When a robot's shoulder runs past its end of travel at full speed, this part must absorb 1.85 kJ once, without springing back and without ever passing more than 105 kN into the casting behind it. It stands on a flat seat with a central M10 thread, 20 mm deep, and carries a push-on polyurethane cap with a 43 mm bore, 49.5 mm deep, whose mouth stays 0.5 mm off the seat; the cap should grip by about 1 mm of stretch and takes slow touches by itself. The blow arrives up to 11° off square and is square at full stroke; the shop air holds coolant mist, and 1,200 are needed a year.

A steel tube that folds up takes energy at a fairly even force after a first peak, and gives little back. The cap sets Ø44 × 50 mm. A 3 mm floor takes an M10 cap screw, whose head is 10 mm high, so 50 − 3 − 10 = 37 mm is left to fold. The mean force must be 1.85 kJ / 37 mm = 50 kN.

With a 1.8 mm wall, the usual folding formula gives 44 to 52 kN for bar of 360 to 420 MPa strength. That brackets the need, so one tube of each lot is crushed in a press and the wall trimmed to suit. The peak is about 239 mm² × 420 MPa = 100 kN.

S235 is ductile enough to fold, but its standard allows up to 510 MPa, at which this wall would peak at 239 mm² × 510 MPa = 122 kN. So the tube is turned from normalised bar whose certificate shows 360 to 420 MPa, with both sides of the wall cut in one chucking to keep it even, since force rises steeply with thickness. Zinc plating keeps off rust.

The part in CadQuery (millimetres):

```python
"""A2 crush tube."""

import cadquery as cq

CLEAR = {3: 3.4, 4: 4.5, 5: 5.5, 6: 6.6, 8: 9, 10: 11, 12: 13.5, 16: 17.5, 20: 22}  # ISO 273
CRUSH_TUBES = {"A2": (44, 1.8, 50), "A3": (35, 1.4, 40)}  # diameter, wall, length
CRUSH_FLOOR, CRUSH_SCREW = 3, (10, 20)  # a tube folds until its cap reaches this screw's head

axis = "A2"
d, wall, length = CRUSH_TUBES[axis]

tube = (
    cq.Workplane("XY")
    .circle(d / 2)
    .extrude(length)
    .faces(">Z")
    .workplane()
    .circle(d / 2 - wall)
    .cutBlind(-(length - CRUSH_FLOOR))
    .faces("<Z or >Z")
    .edges()
    .chamfer(0.3)
    .faces("<Z")
    .workplane()
    .hole(CLEAR[CRUSH_SCREW[0]])
)

result = tube
```
